- Shuts the feed valve in the floor of a 13-litre disinfectant tank, from inside the tank.
- It rides on a stainless stem with a neck 2.5 mm thick and 2 mm long between 3.5 mm shoulders. It goes on over the upper shoulder, and no liquid may creep along the neck.
- Seat: a raised plastic ring, 13.4 mm inside and 15 mm outside, round the stem.
- Closing force: a spring of about 0.5 N, plus up to 186 mm of liquid above.
- The stem lifts it about 1.5 mm to feed, many times an hour.
- Always wet with dilute hypochlorous acid, at room temperature.
- 1,000 a year.

With only half a newton from the spring and some 0.3 N from a full tank, the seal has to be soft. Silicone is, and it stands the dilute disinfectant.

A flat disc is enough, since the raised ring already makes a narrow line to press on: 0.8 mm wide, some 36 mm² in all. The disc is 17 mm across, so it covers the 15 mm ring with 1 mm to spare all round, and still covers it when the stem sits a little off centre.

Its hole is 2.1 mm on a 2.5 mm neck. Stretched by about a fifth, it grips the neck and closes that path without a clip or glue, yet it still opens far enough to slip over the 3.5 mm shoulder. At 2 mm thick it fills the neck's length, so it moves with the stem without play.

Both cuts are plain circles through flat sheet, which a steel-rule die makes in one stroke.

The model, in CadQuery:

```python
"""Valve seal."""

import cadquery as cq

VALVE_SEAL = (17, 2)
VALVE_SEAL_HOLE = 2.1


def ring(inside, outside, height):
    return cq.Workplane("XY").circle(outside / 2).circle(inside / 2).extrude(height)


result = ring(VALVE_SEAL_HOLE, *VALVE_SEAL)
```
